This part closes the front of a benchtop dispensing machine's base and carries the controls of two stations. Datum: bench level, middle of the machine, y backward from the front face.

It fills a width of 650 less a 2 mm closing plate at each end, between 20 and 130 above the bench, and may overhang forward by 20. Behind it, an 8 mm deck with its top at 130 begins at y = 50.2 and rests on it. A 2 mm floor, underside at 20, begins at y = 20.5 and is held by it. The base's sides have their own ledges from x = ±291 outward.

Each station needs three 19 mm buttons and a 16 mm stop button with a 40 mm collar, all facing a seated operator; a rocker switch, cut-out 28.5 x 22, for a 3 mm panel; and a nine-pin socket, 19.5 x 11, with M3 posts 25 apart. The rockers switch 230 V, so an earth lead needs an M4 point on bare metal. Finish: silver anodised. 300 a year.

The shape is the same along its whole length, so I extrude it in 6063-T6, saw it to 646 and mill the cut-outs.

The buttons go on a face that slopes at 30 degrees, so that a seated operator sees and presses them squarely. Its flat is about 51 wide between the rounded edges, enough for the 40 mm collar. An upright strip of 40 below it takes rockers and sockets, and a nose overhangs that strip by 10.

Walls are 3 thick, which is what the rockers snap into. A ledge 5 thick reaches 12 behind the profile to carry the deck and take its M4 screws and the earth screw. It is cut away outside x = ±285, where the sides bring their own. A second ledge, 4 thick, lies on the floor sheet and takes its screws. Below the deck the back is open, so that switches can be wired. Three round bosses in the section take the closing plates' M3 screws.

The anodic film insulates, and an earth lug clamped onto it could leave the front live if a rocker's lead came loose. So the drawing calls for bare metal, 10 across, round the earth hole on the underside of the deck's ledge: a flanged plug in the hole masks it during anodising. That covers the lug's eye, 8.5 across, and fits on the ledge's 12. I don't mill the seat clean afterwards, because the lug's tongue would then ride on the rim of the recess.

The model, in CadQuery:

```python
"""Front profile."""

import math
import cadquery as cq

SIDES = (-1, 1)  # left and right station
BASE_HALF, BASE_LOW, DECK_TOP = 325, 20, 130
DECK_T = 8
DECK_HALF = 303
DECK_FRONT = 50
DECK_LOW = DECK_TOP - DECK_T
LEDGE_W, LEDGE_T = 12, 5  # ledges that carry the deck
FRONT_WALL, FRONT_CAP_T = 3, 2
STRIP_TOP, NOSE_OUT, NOSE_LOW, NOSE_R, SLOPE, SLOPE_END = 60, 10, 77, 8, 30, 40
FRONT_PORTS = [(5, 25), (-4, 88), (44, 122)]
BUTTON_Y, BUTTON_XS, STOP_X = 15, (115, 165, 265), 215
BUTTON_D, STOP_D, PANEL_PLAY = 19, 16, 0.2
ROCKER_X, SOCKET_X, STRIP_MID = 230, 46, 42
ROCKER_CUT, SOCKET_CUT, SOCKET_SCREWS = (28.5, 22), (19.5, 11), 25  # DE-9 socket, IEC 60807
FLOOR_T = 2
FLOOR_FRONT = 20.5
FLOOR_TOP = BASE_LOW + FLOOR_T


def slope_z(y):
    return DECK_TOP - (SLOPE_END - y) * math.tan(math.radians(SLOPE))


half = BASE_HALF - FRONT_CAP_T


def bar(y, z):
    """A bar over the whole length, between these limits."""
    return (
        cq.Workplane("XY")
        .box(2 * half, y[1] - y[0], z[1] - z[0], centered=(True, False, False))
        .translate((0, y[0], z[0]))
    )


def front_section():
    """Front profile: upright strip, overhanging nose and the control face."""
    nose = [(0, STRIP_TOP), (-NOSE_OUT, NOSE_LOW), (-NOSE_OUT, slope_z(-NOSE_OUT)), (SLOPE_END, DECK_TOP)]
    return (
        cq.Workplane("YZ")
        .polyline([(0, BASE_LOW), *nose, (DECK_FRONT, DECK_TOP), (DECK_FRONT, BASE_LOW)])
        .close()
        .extrude(half, both=True)
        .edges("|X")
        .filter(lambda e: e.Center().z > BASE_LOW + 1 and e.Center().y < DECK_FRONT - 1)
        .fillet(NOSE_R)
        .faces("<X or >X")
        .shell(-FRONT_WALL)
        .cut(bar((FLOOR_FRONT - 0.5, DECK_FRONT), (BASE_LOW, FLOOR_TOP + 4)))
        .cut(bar((DECK_FRONT - 2 * FRONT_WALL, DECK_FRONT), (BASE_LOW, DECK_LOW - LEDGE_T)))
        .union(bar((FLOOR_FRONT - 4, FLOOR_FRONT + 19), (FLOOR_TOP, FLOOR_TOP + 4)))  # ledge for the floor
        .union(bar((DECK_FRONT - 6, DECK_FRONT + LEDGE_W), (DECK_LOW - LEDGE_T, DECK_LOW)))
        .union(bar((DECK_FRONT - 6, DECK_FRONT), (DECK_LOW, DECK_TOP - 1)))
        .union(cq.Workplane("YZ").pushPoints(FRONT_PORTS).circle(4).extrude(half, both=True))
    )


def ledge_reliefs():
    """The ledge gives way to the base's sides."""
    return (
        cq.Workplane("XY", origin=(0, 0, DECK_LOW))
        .pushPoints([(s * (DECK_HALF - LEDGE_W + 16), DECK_FRONT + 9) for s in SIDES])
        .rect(44, 18)
        .extrude(-LEDGE_T)
        .edges("|Z")
        .fillet(4.5)
    )


front = front_section().cut(ledge_reliefs())

# Buttons in the control face
on_slope = cq.Plane(
    origin=(0, BUTTON_Y, slope_z(BUTTON_Y)),
    xDir=(1, 0, 0),
    normal=(0, -math.sin(math.radians(SLOPE)), math.cos(math.radians(SLOPE))),
)
for xs, d in ((BUTTON_XS, BUTTON_D), ((STOP_X,), STOP_D)):
    front = front.cut(
        cq.Workplane(on_slope)
        .pushPoints([(s * x, 0) for s in SIDES for x in xs])
        .circle((d + PANEL_PLAY) / 2)
        .extrude(-FRONT_WALL)
    )

# Rockers and sockets in the upright strip
for x, size in ((ROCKER_X, ROCKER_CUT), (SOCKET_X, SOCKET_CUT)):
    front = front.cut(
        cq.Workplane("XZ")
        .pushPoints([(s * x, STRIP_MID) for s in SIDES])
        .rect(*size)
        .extrude(-FRONT_WALL)
        .edges("|Y")
        .fillet(1.6)
    )

# M3 for the socket jacks
front = front.cut(
    cq.Workplane("XZ")
    .pushPoints([(s * SOCKET_X + x, STRIP_MID) for s in SIDES for x in (-SOCKET_SCREWS / 2, SOCKET_SCREWS / 2)])
    .circle(3 / 2)
    .extrude(-FRONT_WALL)
)

# M3 for the end caps: thread 7 deep, drilled 8 deep
for d, depth in ((3, 7), (2.5, 8)):
    holes = cq.Workplane("YZ", origin=(half, 0, 0)).pushPoints(FRONT_PORTS).circle(d / 2).extrude(-depth)
    front = front.cut(holes).cut(holes.mirror("YZ"))

# M4 for the floor
front = front.cut(
    cq.Workplane("XY", origin=(0, 0, FLOOR_TOP))
    .pushPoints([(x, 31) for x in (-290, 0, 290)])
    .circle(4 / 2)
    .extrude(4)
)

# M4 for the deck and the bond
deck_screws = [(x, DECK_FRONT + 7) for x in (-275, 0, 275)]
bond = (-12, DECK_FRONT + LEDGE_W / 2)  # masked during anodising, with a seat 10 across on the ledge's underside
front = front.cut(
    cq.Workplane("XY", origin=(0, 0, DECK_LOW))
    .pushPoints([*deck_screws, bond])
    .circle(4 / 2)
    .extrude(-LEDGE_T)
)

result = front
```
